- Carries the drive motor of a small belt slide on the back of its carriage, and lets the user tension the belt.
- Datum: the rail's centre line, heights upward from it.
- Carriage: flat back face with M5 screws on the vertical centre line at 30 and 50 mm. Its top edge is at 63.5 mm. Flanged nuts 11.8 mm across go on behind.
- Motor: 42 mm square face, four M3 threads on a 31 mm square, pilot 22 mm across and 2 mm high, shaft at 83.5 mm. A smaller motor with its screws on a 26 mm square should also fit.
- Tensioning: at least 5 mm of belt. Two nearly upright strands hang from the shaft, which must also drop slightly for threading.
- Load: 100 N down, 35 mm behind the motor's mounting face; 45 N belt pull at a stall.
- A payload bracket fills the space below 5 mm.
- 500 a year, at low cost.

The job is to join two flat faces, so I laser-cut a plate from 3 mm 6061-T6, then tumble and anodise it. It needs no machining, since every hole is a clearance hole.

Tensioning comes from two upright slots, 5.4 mm wide, that let the plate rise 3 mm and drop 1 mm. Two strands turn 3 mm of lift into about 6 mm of belt. The flanged nuts bridge the slots.

The plate is 39.5 mm wide and runs from 8 to 104 mm high, so it clears the payload bracket even when dropped. Across the lower two motor screw slots 29.9 mm of width remains. The 100 N load bends the plate with 100 × 36.5 = 3,650 N mm about its mid-plane, and 3,650 / 45 = 81 MPa leaves a wide margin.

Four diagonal slots, 3.4 mm wide, take M3 screws on either square. The 25 mm opening clears the pilot, so the screws locate the motor. The lower corners are cut off by 13 mm.

The part in build123d (millimetres):

```python
"""Motor plate. Takes the NEMA 17 face; it lies on the back of the carriage plate, and is lifted in its two slots to tension the belt."""

from math import sqrt
from build123d import *

M3_HOLE = 3.4
RAIL_SIZE = 20
SLOT_MOUTH = 9  # across the 45 degree bevels
RAIL_TOP = RAIL_SIZE / 2
TYRE_D = 24
TYRE_CROWN = 5  # the flat between the 45 degree flanks, on which the belt's back runs
WHEEL_Z = RAIL_TOP - SLOT_MOUTH / 2 + TYRE_D / 2 + TYRE_CROWN / 2  # flanks on the bevels
PLATE = 3
GRID = 10
WHEEL_ROWS = [WHEEL_Z + k * GRID for k in range(4)]  # for rails 20 to 80 high
MOTOR_Z = 83.5
MOTOR_PLATE_WIDTH, MOTOR_PLATE_TOP, MOTOR_PLATE_LENGTH, MOTOR_PLATE_CORNER = 39.5, 104, 96, 3.5
MOTOR_PLATE_CUT = 13  # lower corners
MOTOR_OPENING = 25
NEMA17_SQUARE, NEMA14_SQUARE = 31, 26  # the slots take the screws of either motor frame
SLOT_OVERRUN = 0.4  # outward, for the tolerances of the motor and of the cut
TAKE_UP_WIDTH, TAKE_UP_LIFT, TAKE_UP_DROP = 5.4, 3, 1  # the plate slides on its two screws; 1 of lift takes up 2 of belt
PLATE_SCREWS = [(0, WHEEL_ROWS[1]), (0, WHEEL_ROWS[3])]

slot_at = (NEMA17_SQUARE + NEMA14_SQUARE) / 2 / sqrt(2) + SLOT_OVERRUN / 2
slot_run = (NEMA17_SQUARE - NEMA14_SQUARE) / sqrt(2) + SLOT_OVERRUN
with BuildPart() as plate:
    with BuildSketch() as outline:
        with Locations((0, MOTOR_PLATE_TOP)):
            Rectangle(MOTOR_PLATE_WIDTH, MOTOR_PLATE_LENGTH, align=(Align.CENTER, Align.MAX))
        chamfer(outline.vertices().group_by(Axis.Y)[0], MOTOR_PLATE_CUT)
        fillet(outline.vertices(), MOTOR_PLATE_CORNER)
        with Locations((0, MOTOR_Z)):
            Circle(MOTOR_OPENING / 2, mode=Mode.SUBTRACT)
            with PolarLocations(slot_at, 4, start_angle=45):
                SlotCenterToCenter(slot_run, M3_HOLE, mode=Mode.SUBTRACT)
        with Locations(*[(x, z + (TAKE_UP_DROP - TAKE_UP_LIFT) / 2) for x, z in PLATE_SCREWS]):
            SlotCenterToCenter(TAKE_UP_LIFT + TAKE_UP_DROP, TAKE_UP_WIDTH, rotation=90, mode=Mode.SUBTRACT)
    extrude(amount=PLATE)

result = plate.part
```
